- Rides up and down on the thread of a scale's zero knob and carries the two weighing springs.
- Datum: the knob's axis.
- Knob: M4 × 0.7 thread. Its 4.9 mm shoulder above and an 8 mm cross pin below are 9.5 mm apart; the part must travel 6 mm between them.
- Springs: 0.5 mm wire hooks, 20 mm left and right, each pulling down with up to 2.3 N.
- Fixed guide: an upright slot, 4.3 mm wide and 8.4 mm high, in 0.91 mm sheet 29.8 mm behind the axis. It has to keep the part from turning.
- Fitting: lowered through a roof opening 74 mm wide, from 8 mm ahead to 19 mm behind the axis, with a notch 13 mm wide to 31.6 mm behind.
- Indoors, out of sight.
- Yearly quantity: 20,000.

Everything here lies in one level plane except the thread, so a flat blank will do: 1.21 mm steel, pierced and blanked, with no bends.

The bar is 42.5 × 11 mm. Each spring hooks through a 2.5 mm hole and round the bar's end, which puts its pull at 20 mm. Bending is 2.3 N × 20 mm; even if only the 5 mm of metal beside the centre hole counted, that is under 40 MPa.

The sheet is too thin for an M4 thread, so a standard weld nut, 3.5 mm high, sits below. Between stops 9.5 mm apart it leaves the 6 mm of travel. The sheet's 6 mm hole for the nut's pilot also lets the knob's shoulder enter and reach the nut.

A tongue 4 mm wide runs back through the guide slot and ends 31.3 mm behind the axis, just short enough for the roof's notch. The hanger is zinc plated after welding.

CAD program (CadQuery, mm):

```python
"""Spring hanger."""

import cadquery as cq
from math import asin, cos, pi

M4_WELD = (4, 9, 3.5, 6, 0.65)
OPENING_Y = 6
MODULE = 0.3
TEETH = 22
PITCH_R = MODULE * TEETH / 2
HINGE_Y = 44
GUIDE_L = 51
LINK_ARM = 44
RACK_ARM = 65
STROKE = 2 * pi * PITCH_R * LINK_ARM / RACK_ARM  # the pan's travel for 200 g
PIN_FORWARD = 7
ZERO_T, ZERO_PLATE = 0.91, (54, 45)
HANGER_T, HANGER_W = 1.21, 11
TONGUE_W = 4
HOOK_HOLE = 2.5
HOOK_WEB = 2.5
SPRING_PITCH = 40
GUIDE_TILT = asin(STROKE / 2 / GUIDE_L)
PIN_Y = HINGE_Y - GUIDE_L * cos(GUIDE_TILT)
FRAME_Y = PIN_Y + PIN_FORWARD
LEG_Y = ZERO_PLATE[1] / 2 + 2 * ZERO_T
SEAT_Y, TONGUE_END = FRAME_Y - OPENING_Y, LEG_Y + 1.5

tongue = cq.Workplane("XY").box(
    TONGUE_W, TONGUE_END - SEAT_Y, HANGER_T, centered=(True, False, True)
)

hanger = (
    cq.Workplane("XY")
    .box(SPRING_PITCH + HOOK_WEB, HANGER_W, HANGER_T)
    .union(tongue)
    .edges("|Z")
    .fillet(1)
    .faces(">Z")
    .workplane(origin=(0, 0, 0))
    .hole(M4_WELD[3])
    .rarray(SPRING_PITCH - HOOK_WEB - HOOK_HOLE, 1, 2, 1)  # the springs hook through these and round the ends
    .hole(HOOK_HOLE)
)

result = hanger
```
